Rigid frame of a soft right hand; five a year. Datum: centre of the wrist's end face, z to the fingertips, y to the palm.
- Five soft digits, D-shaped, 18×18 mm, round back to -y, bonded 12 mm deep with 0.2 mm gap. Each brings up to 0.32 N m, wires, and a 9 mm neck whose clamp reaches 8 mm palmward.
- Finger roots: 19.5 pitch from x -29.25, y -10, mid-root z 87, fanned -2.5, 0, 2.5, 5°.
- Thumb's mouth: (-41, 6.5, 52), leaned 46° outward, swung 28° palmward, rolled 10°.
- Wrist fits a 54.6 mm ring; M3 inserts, 4×6, at radius 23, at 45, 135, 270°.
- 47 mm board, cut off straight at y 12 and notched 8 mm across at the 270° M3 insert to pass the bosses, top at z 10.6; M2 inserts, 3×4, at (±10, -17.5), (±20.5, 1).
- Snap-in 1 mm back window, with a 10 mm fingernail notch in the middle of its upper edge and a 0.25 mm gap all round; its rebate: z 22.3 to 80.7, 61 wide above, ±81° round the wrist below; barbs hold at (±19, -8, 76.7), (±6, -14.5, 25.3).

Five sockets at five angles over one hollow would take several machined pieces, so I print the palm in resin, standing on its wrist. The wrist is 54 mm across with a 3 mm wall, which leaves a 48 mm bore for the board.

Each socket is 18.4 mm wide and ends on a 1.5 mm shoulder round the back and sides. The shoulder is open toward the palm, where the neck's clamp and the wires pass. At 0.32 N m the bond's edge sees 6 × 320 / (18 × 12²) = 0.74 MPa, so two grooves, 0.4 mm deep, lock the adhesive in the back and palm walls. The finger band is 22 mm deep, which leaves 1.4 mm behind the grooves; the thumb's collar leaves 0.8 mm.

The window lies in a 1 mm rebate on a ledge 1.5 mm wide. Four wedges behind its frame lead the snap arms in. The bosses for the M3 inserts are 7 mm across and leave 1.4 mm of wall.

The part in build123d (millimetres):

```python
"""Palm."""

import functools
import math
from build123d import *

DIGIT_D = 18
DIGIT_R = DIGIT_D / 2
DIGIT_CORNER_R = 0.8
WRIST_D, WRIST_H, WRIST_WALL = 54, 22, 3
BAND_W, BAND_D, BAND_H = 80, 22, 12
BAND_Z, BAND_Y, BAND_CORNER_R = 81, -10, 9
BAND_WALL, SIDE_WALL, PALM_WALL = 2, 1.5, 2.4
WRIST_ANGLES = (83, 98, 123)  # from the back: where the palm's back, corner and side faces end on the wrist
FINGER_PITCH, SPLAY = 19.5, 2.5
ROOT_BOND = 0.2  # silicone adhesive between a root's nylon and its primed socket: 0.74 MPa at 0.32 N m
KEY_DEPTH, KEY_W, KEY_H, KEY_Z = 0.4, 12, 2, (2, 7)  # grooves in each socket's back and palm side, which lock the adhesive
LEDGE_T, LEDGE_WALL = 1.5, 0.9  # the shoulder under each root
PASSAGE_D, PASSAGE_W, PASSAGE_STEP = 14, 15.6, 3  # through the shoulder, for the neck with its clamp and the diodes' leads
LEAD_IN = 0.3
THUMB_MOUTH, THUMB_WALL = (-41, 6.5, 52), 1.4
THUMB_LEAN, THUMB_SWING, THUMB_ROLL = 46, 28, 10
THUMB_FOOT, THUMB_FOOT_D = (-8, 3), 34  # where the thumb's socket runs out on the wrist
WINDOW_W, WINDOW_ANGLE, WINDOW_T = 61, 81, 1
WINDOW_LAP = 1.5
WINDOW_FRAME = 1.5  # of whole wall beside the rebate, where the thumb's hollow passes it
NOTCH_W = 10
CATCH_W, CATCH_H, CATCH_LAND = 4, 5, 1  # four wedges behind the window's frame
UPPER_CATCH, LOWER_CATCH = (19, -8, 76.7, 11.5, 2.5), (6, -14.5, 25.3, 9.5, 1.5)  # the edge that a barb drops behind; length and rise of the ramp to it
UPPER_BARB = (60, 0.15)  # angle of its back, and how far that is drawn into the wedge: it pulls the window into its rebate, and cams out
LOWER_BARB = (90, -0.3)  # a square hook with play, which lifts off as the window tilts out
WRIST_SCREW_R, WRIST_SCREW_ANGLES = 23, (45, 135, 270)
BOSS_D, BOSS_H = 7, 8
M2, M3, M4 = 2, 3, 4
CLEARANCE = {M2: 2.2, M3: 3.4, M4: 4.5}
INSERT = {M2: (3, 4), M3: (4, 6)}  # across, long; knurled brass, bonded in because printed resin doesn't melt
INSERT_PLAY = 0.2  # they cure screwed to the plate and the board, which sets their places
BOARD_T = 1.6
BOARD_Z = 9
BOARD_SCREWS = [(side * x, y) for x, y in ((10, -17.5), (20.5, 1)) for side in (-1, 1)]
LUG_D, LUG_H = 6, 5
WINDOW_TOP = BAND_Z - LEAD_IN
UP = (Align.CENTER, Align.CENTER, Align.MIN)
DOWN = (Align.CENTER, Align.CENTER, Align.MAX)


def finger_seat(place):
    return Pos((place - 1.5) * FINGER_PITCH, BAND_Y, BAND_Z + BAND_H / 2) * Rot(0, (place - 1) * SPLAY, 0) * Pos(0, 0, -BAND_H / 2)


THUMB_SEAT = Pos(THUMB_MOUTH) * Rot(0, 0, -THUMB_SWING) * Rot(0, -THUMB_LEAN, 0) * Rot(0, 0, -THUMB_ROLL) * Pos(0, 0, -BAND_H)
SEAT = {"thumb": THUMB_SEAT, "index": finger_seat(0), "middle": finger_seat(1), "ring": finger_seat(2), "little": finger_seat(3)}


def polar(radius, angle, centre=(0, 0)):
    return (centre[0] + radius * math.cos(math.radians(angle)), centre[1] + radius * math.sin(math.radians(angle)))


def digit_section(grow=0.0):
    """The D: round back, flat palm face."""
    r = DIGIT_R + grow
    with BuildSketch() as section:
        with BuildLine():
            ThreePointArc((-r, 0), (0, -r), (r, 0))
            Polyline((r, 0), (r, r), (-r, r), (-r, 0))
        make_face()
        fillet(section.vertices().group_by(Axis.Y)[-1], DIGIT_CORNER_R)
    return section.sketch


def wrist_wire(inset):
    r, angles = WRIST_D / 2 - inset, [-90 + side * a for side in (-1, 1) for a in WRIST_ANGLES[::side]]
    spans = zip(angles, [*angles[1:], angles[0] + 360])
    return Wire([Edge.make_three_point_arc(*[(*polar(r, a), WRIST_H) for a in (start, (start + end) / 2, end)]) for start, end in spans])


def band_wire(inset):
    x, back, front, r = BAND_W / 2 - min(inset, SIDE_WALL), BAND_Y - BAND_D / 2 + inset, BAND_Y + BAND_D / 2 - inset, BAND_CORNER_R - inset
    at = lambda *points: [(*p, BAND_Z) for p in points]
    return Wire([
        Edge.make_line(*at((-x, front), (-x, back + r))),
        Edge.make_three_point_arc(*at(*[polar(r, a, (r - x, back + r)) for a in (180, 225, 270)])),
        Edge.make_line(*at((r - x, back), (x - r, back))),
        Edge.make_three_point_arc(*at(*[polar(r, a, (x - r, back + r)) for a in (270, 315, 360)])),
        Edge.make_line(*at((x, back + r), (x, front))),
        Edge.make_line(*at((x, front), (-x, front)))])


def palm_loft(wrist_inset, band_inset):
    return Solid.make_loft([wrist_wire(wrist_inset), band_wire(band_inset)], ruled=True)


def thumb_loft(inset):
    """From the base of the thumb's collar down to the wrist."""
    r, turn = DIGIT_R + THUMB_WALL - inset, -THUMB_SWING - THUMB_ROLL
    corners = [(r, 0, 0), (r, r, 0), (-r, r, 0), (-r, 0, 0)]
    collar = Wire([Edge.make_three_point_arc(corners[3], (0, -r, 0), corners[0]), *[Edge.make_line(a, b) for a, b in zip(corners, corners[1:])]])
    angles = [180, 360, 405, 495, 540]
    foot = Wire([Edge.make_three_point_arc(*[(*polar(THUMB_FOOT_D / 2 - 2 * inset, a + turn, THUMB_FOOT), WRIST_H - 1) for a in (start, (start + end) / 2, end)])
                 for start, end in zip(angles, angles[1:])])
    return Solid.make_loft([foot, collar.moved(THUMB_SEAT)], ruled=True)


def window_wedge(inset):
    """The room that the window takes of the palm's back; its edges stand square to the wall."""
    x, angle, far = WINDOW_W / 2 - inset, WINDOW_ANGLE - math.degrees(inset / (WRIST_D / 2)), WRIST_D
    back = BAND_Y - BAND_D / 2
    low = [polar(WRIST_D / 3, -90 - angle), polar(WRIST_D * 2 / 3, -90 - angle), (-x, -far), (x, -far), polar(WRIST_D * 2 / 3, -90 + angle), polar(WRIST_D / 3, -90 + angle)]
    high = [(-x, back + BAND_CORNER_R), (-x, back - BAND_CORNER_R), (-x, -far), (x, -far), (x, back - BAND_CORNER_R), (x, back + BAND_CORNER_R)]
    return Solid.make_loft([Wire.make_polygon([(*p, WRIST_H + LEAD_IN + inset) for p in low]), Wire.make_polygon([(*p, WINDOW_TOP - inset) for p in high])], ruled=True)


CATCHES = [(Pos(side * x, y, z) * Rot(0, turn, 0), length, rise, barb)
           for (x, y, z, length, rise), turn, barb in ((UPPER_CATCH, 0, UPPER_BARB), (LOWER_CATCH, 180, LOWER_BARB)) for side in (-1, 1)]


def catch_wedge(length, rise):
    """Its ramp leads an arm in from the frame's edge, and lets it rise as the window tilts out."""
    with BuildPart() as wedge:
        with BuildSketch(Plane.YZ):
            Polygon((0, 0), (0, CATCH_H), (-length, CATCH_H), (-length, rise), (-CATCH_LAND, 0), align=None)
        extrude(amount=CATCH_W / 2, both=True)
    return wedge.part


WRIST_SCREWS = [polar(WRIST_SCREW_R, a) for a in WRIST_SCREW_ANGLES]
LUG_Z = BOARD_Z + BOARD_T


@functools.cache
def make_palm():
    """Wrist, hollow palm, finger band and thumb socket in one piece."""
    with BuildPart() as part:
        Cylinder(WRIST_D / 2, WRIST_H, align=UP)
        chamfer(part.edges().sort_by(Axis.Z)[0], LEAD_IN)
        add(palm_loft(0, 0))
        extrude(Face(band_wire(0)), amount=BAND_H, dir=(0, 0, 1))
        add(thumb_loft(0))
        # the room for wires and tubes
        add(palm_loft(PALM_WALL, BAND_WALL), mode=Mode.SUBTRACT)
        Cylinder(WRIST_D / 2 - WRIST_WALL, WRIST_H, align=UP, mode=Mode.SUBTRACT)
        add(thumb_loft(THUMB_WALL) - window_wedge(-WINDOW_FRAME), mode=Mode.SUBTRACT)
        # the thumb's collar, whole on the side that stands in that room too
        with BuildSketch(Plane(THUMB_SEAT)):
            Circle(DIGIT_R + THUMB_WALL)
            Rectangle(DIGIT_D + 2 * THUMB_WALL, DIGIT_R + THUMB_WALL, align=(Align.CENTER, Align.MIN))
        extrude(amount=BAND_H)
        # a shoulder round the back and sides of each socket
        for seat in SEAT.values():
            extrude(seat * digit_section(LEDGE_WALL), amount=LEDGE_T, both=True)
        # the window's rebate and opening, room for a nail behind its notch, and the catches
        add(window_wedge(0) - palm_loft(WINDOW_T, WINDOW_T), mode=Mode.SUBTRACT)
        add(window_wedge(WINDOW_LAP), mode=Mode.SUBTRACT)
        with Locations((0, BAND_Y - BAND_D / 2, WINDOW_TOP)):
            Box(NOTCH_W + 2 * WINDOW_LAP, 3 * BAND_WALL, 2 * WINDOW_LAP, align=DOWN, mode=Mode.SUBTRACT)
        for catch, length, rise, _ in CATCHES:
            add(catch * catch_wedge(length, rise))
        # five sockets, each with a lead-in, grooves for the adhesive, and a passage through its shoulder
        with BuildSketch(mode=Mode.PRIVATE) as passage:
            Circle(PASSAGE_D / 2)
            Rectangle(PASSAGE_D, PASSAGE_STEP, align=(Align.CENTER, Align.MIN))
            with Locations((0, PASSAGE_STEP)):
                Rectangle(PASSAGE_W, DIGIT_R + ROOT_BOND - PASSAGE_STEP, align=(Align.CENTER, Align.MIN))
        with BuildSketch(mode=Mode.PRIVATE) as key:
            add(digit_section(ROOT_BOND + KEY_DEPTH))
            Rectangle(KEY_W, 2 * DIGIT_D, mode=Mode.INTERSECT)
        socket, mouth = digit_section(ROOT_BOND), digit_section(ROOT_BOND + LEAD_IN)
        for seat in SEAT.values():
            extrude(seat * socket, amount=BAND_H - 1, mode=Mode.SUBTRACT)
            loft([seat * Pos(0, 0, BAND_H - 1) * socket, seat * Pos(0, 0, BAND_H + 1) * mouth], ruled=True, mode=Mode.SUBTRACT)
            for z in KEY_Z:
                extrude(seat * Pos(0, 0, z) * key.sketch, amount=KEY_H, mode=Mode.SUBTRACT)
            extrude(seat * passage.sketch, amount=-LEDGE_T, mode=Mode.SUBTRACT)
        # bosses for the wrist plate and lugs for the board
        with Locations(*WRIST_SCREWS):
            Cylinder(BOSS_D / 2, BOSS_H, align=UP)
        with BuildSketch(Plane.XY.offset(LUG_Z)):
            for x, y in BOARD_SCREWS:
                angle = math.degrees(math.atan2(y, x))
                with Locations(Pos(x, y) * Rot(0, 0, angle) * Pos(WRIST_WALL / 3, 0)):
                    SlotCenterToCenter(2 * WRIST_WALL / 3, LUG_D)
        extrude(amount=LUG_H)
        for d, places, z, height in ((M3, WRIST_SCREWS, 0, BOSS_H), (M2, BOARD_SCREWS, LUG_Z, LUG_H)):
            with Locations(*[(x, y, z) for x, y in places]):
                Cylinder((INSERT[d][0] + INSERT_PLAY) / 2, INSERT[d][1], align=UP, mode=Mode.SUBTRACT)
                Cylinder(CLEARANCE[d] / 2, height, align=UP, mode=Mode.SUBTRACT)
    return part.part


result = make_palm()
```
